The wheeled base of a wall plastering machine needs a front cross member that joins three longitudinal members and passes their load to two floor feet; 300 are needed a year. Counted from its middle, longitudinal members 40 mm wide and 30 mm high meet its rear face at 355 mm on both sides and at 87 mm on the right, while a 10 mm thick foot plate lies under it from 318 mm outwards on each side, with its foot 440 mm out and 62 mm in front of that rear face, and a hand knob 40 mm across turning round the foot's axis beside the member. Each outer longitudinal member presses down with up to 1.4 kN and the inner one with 0.4 kN, and wet mortar drops on the frame, so a plastic cap with a head 3 mm thick is pressed into each end of the member.

The feet stand 85 mm outside the loads, so the member sees 1.4 kN × 85 mm = 119 N m between them. The inner member adds 0.4 kN × 353 × 527 / 880 = 85 N m. Mild steel tube 50 x 30 x 1.5 has a section modulus of about 2290 mm³, which gives 89 MPa. A closed section also suits the twist from feet that stand 37 mm in front of its centre line.

The height of 30 mm matches the longitudinal members, so the frame is flush above and below. The width of 50 mm gives a broad seat on the foot plates.

At 834 mm long, the tube reaches about 100 mm over each plate, and its front corners stay 3 mm clear of the knobs with the end caps on. At 840 mm only the bare corners would have this gap: the heads of the caps would leave 0.8 mm, which the tolerance of a welded frame can use up, so a knob might rub. It has no holes: the members and foot plates are welded to it, so a square saw cut at each end is the only work. The frame is powder-coated after welding, against the mortar.

The part in CadQuery (millimetres):

```python
"""Front tube."""

import cadquery as cq

TUBE_W = 50
TUBE_H = 30
TUBE_WALL = 1.5
BASE_HALF = 417  # the head of an end cap adds 3, and still clears the foot's knob by 3


def tube_section(w, h, wall):
    return (
        cq.Sketch()
        .rect(w, h)
        .vertices()
        .fillet(2 * wall)
        .reset()
        .face(cq.Sketch().rect(w - 2 * wall, h - 2 * wall).vertices().fillet(wall), mode="s")
    )


def make_front_tube():
    return (
        cq.Workplane("YZ")
        .placeSketch(tube_section(TUBE_W, TUBE_H, TUBE_WALL))
        .extrude(BASE_HALF, both=True)
    )


result = make_front_tube()
```
